In a drone's camera stabiliser this part hangs from the pan motor and carries the roll motor, both 35 mm round with three M2.5 threads on a 25 mm circle and a plug 6.3 mm off centre. From the middle of the pan motor's lower face, the roll motor's back face stands upright 62 mm to the rear, with its axis level and 76 mm down, and looks forward; wires must run protected from one motor's centre to the other's. The camera, with its arm and motor about 0.5 kg, hangs 84 mm in front of that face at up to 3 g, and its roll must be stopped by a 3 mm pin, 20 mm long, pointing forward 21.5 mm from the roll axis, 4° left of straight up. Outdoors, 10,000 a year.

Two motor seats at a right angle, joined by a covered wire way, make an elbow. I cast it in A380, parted along its inner face, with slides for the second seat. The motors then locate on one rigid piece.

The strap between the seats is a channel 20 mm wide and 10 mm deep with a 2.5 mm floor, bent at 30 mm radius so that wires aren't kinked. It opens outward, so the loom is laid in from outside and a cover closes it. The load is 0.5 × 9.81 × 3 = 15 N; at 84 mm that is 1.3 N m, about 12 MPa in the channel, whose section modulus is 111 mm³.

An 18 mm hole under the pan motor and a 19 mm hole behind the roll motor give access to their plugs. The stop pin goes into a boss, 7 mm round and 8 mm tall, beside the roll seat; the boss is drilled 3.1 mm in a jig and the pin is bonded in.

The part in FreeCAD (millimetres):

```python
"""Pan arm."""

import math
import FreeCAD as App
import Part
from FreeCAD import Vector


def sin(degrees):
    return math.sin(math.radians(degrees))


def cos(degrees):
    return math.cos(math.radians(degrees))


def tan(degrees):
    return math.tan(math.radians(degrees))


def circle_of(radius, count, first=0):
    return [(radius * cos(first + 360 * k / count), radius * sin(first + 360 * k / count)) for k in range(count)]


CAST_DRAFT = 1.5
CORE_DRAFT = 2
CLEAR = {2.2: 2.5, 2.5: 2.9, 3: 3.4, 4: 4.3, 6: 6.6}
DOWEL_D = 3
SERVO_D = 35
SERVO_SCREWS = circle_of(12.5, 3, 60)
SERVO_WAY = 19
ELBOW_T = 10
ELBOW_W = 20
ELBOW_FLOOR = 2.5
PAN_ELBOW = (62, 76, 30)  # reach, drop and inner radius
ACCESS_D = 18  # the way to the plug and wires under an arm's first motor
ROLL_RANGE = (-90, 60)
OVERRUN = 4
ROLL_STOP_R = 21.5
ROLL_STOP_BOSS = 8
ROLL_STOP_AT = ROLL_RANGE[1] + OVERRUN + 30  # the roll arm's flank meets it 30 degrees ahead of its middle

X = Vector(1, 0, 0)
Y = Vector(0, 1, 0)
Z = Vector(0, 0, 1)


def outline(points):
    return Part.Face(Part.makePolygon([*points, points[0]]))


def oval(length, width, z):
    a, r = (length - width) / 2, width / 2
    return Part.Wire([
        Part.LineSegment(Vector(-a, -r, z), Vector(a, -r, z)).toShape(),
        Part.Arc(Vector(a, -r, z), Vector(a + r, 0, z), Vector(a, r, z)).toShape(),
        Part.LineSegment(Vector(a, r, z), Vector(-a, r, z)).toShape(),
        Part.Arc(Vector(-a, r, z), Vector(-a - r, 0, z), Vector(-a, -r, z)).toShape(),
    ])


def post(d, height, base, axis, draft):
    """A round boss or hole that narrows by its draft."""
    return Part.makeCone(d / 2, d / 2 - height * tan(draft), height, base, axis)


def gate_flat(point, width, depth):
    length = width + 0.4
    return Part.makeBox(length, 1.2, depth + 0.1, point - Vector(length / 2, 1.2, 0))


def strap(size, section, start, stop):
    """Carries a section (across, out from the inner face) along a gimbal arm: straight, round its bend, and straight again."""
    reach, drop, radius = size
    bend = Vector(reach - radius, 0, -ELBOW_T - radius)
    entry = outline([Vector(bend.x, across, out - ELBOW_T) for across, out in section])
    leaving = outline([Vector(reach + out, across, bend.z) for across, out in section])
    first = entry.extrude(Vector(start - bend.x, 0, 0))
    turn = entry.revolve(bend, Y, 90)
    last = leaving.extrude(Vector(0, 0, -(drop + bend.z - stop)))
    return first.fuse([turn, last]).removeSplitter()


def elbow(size):
    """A gimbal arm: two motor seats at a right angle, with a wire channel between them."""
    reach, drop, _ = size
    face, half, depth = Vector(reach, 0, -drop), ELBOW_W / 2, ELBOW_T - ELBOW_FLOOR
    level = Vector(0, 0, -ELBOW_T)

    arm = post(SERVO_D + 0.6, ELBOW_T, level, Z, CAST_DRAFT).fuse([
        post(SERVO_D + 0.6, ELBOW_T, face, X, CAST_DRAFT),
        strap(size, [(-half, 0), (half, 0), (half - 1, ELBOW_T), (1 - half, ELBOW_T)], 10, 10),
    ]).removeSplitter()
    arm = arm.cut(strap(size, [(4 - half, ELBOW_FLOOR), (half - 4, ELBOW_FLOOR), (half - 3, ELBOW_T + 1), (3 - half, ELBOW_T + 1)], 10, 10))
    arm = arm.cut(post(SERVO_D - 4, depth, face + X * ELBOW_FLOOR, X, -3))

    pocket = post(SERVO_D - 4, depth, Vector(0, 0, -depth), Z, -3)
    inset = 2 * depth * tan(3)
    boss = Part.makeLoft([oval(11, 7, 0), oval(11 - inset, 7 - inset, depth)], True, True)
    for x, y in SERVO_SCREWS:
        angle = math.degrees(math.atan2(y, x))
        pocket = pocket.cut(boss.rotated(Vector(), Z, angle).translated(Vector(1.2 * x, 1.2 * y, -depth)))
    arm = arm.cut(pocket)

    arm = arm.cut(post(SERVO_WAY, ELBOW_FLOOR, face, X, -3))
    arm = arm.cut(post(ACCESS_D, ELBOW_FLOOR, level, Z, -CORE_DRAFT))
    for x, y in SERVO_SCREWS:
        arm = arm.cut(post(CLEAR[2.5], ELBOW_T, level + Vector(x, y, 0), Z, -CAST_DRAFT))
        arm = arm.cut(post(CLEAR[2.5], ELBOW_FLOOR, face + Vector(0, -y, x), X, -CAST_DRAFT))
    return arm.fuse(gate_flat(Vector(0, SERVO_D / 2 + 0.4, -ELBOW_T), 4, 2.2)).removeSplitter()


arm = elbow(PAN_ELBOW)

roll_stop = Vector(PAN_ELBOW[0], ROLL_STOP_R * cos(ROLL_STOP_AT), ROLL_STOP_R * sin(ROLL_STOP_AT) - PAN_ELBOW[1])
arm = arm.fuse(post(DOWEL_D + 4, ROLL_STOP_BOSS, roll_stop, -X, CAST_DRAFT)).removeSplitter()

dowel_d = DOWEL_D + 0.1
bore = Part.makeCylinder(dowel_d / 2, ROLL_STOP_BOSS + 0.5, roll_stop - X * (ROLL_STOP_BOSS + 0.5), X)
tip = Part.makeCone(dowel_d / 2, 0, 0.3 * dowel_d, roll_stop, X)
arm = arm.cut(bore.fuse(tip)).removeSplitter()

result = arm
Part.show(result)
```
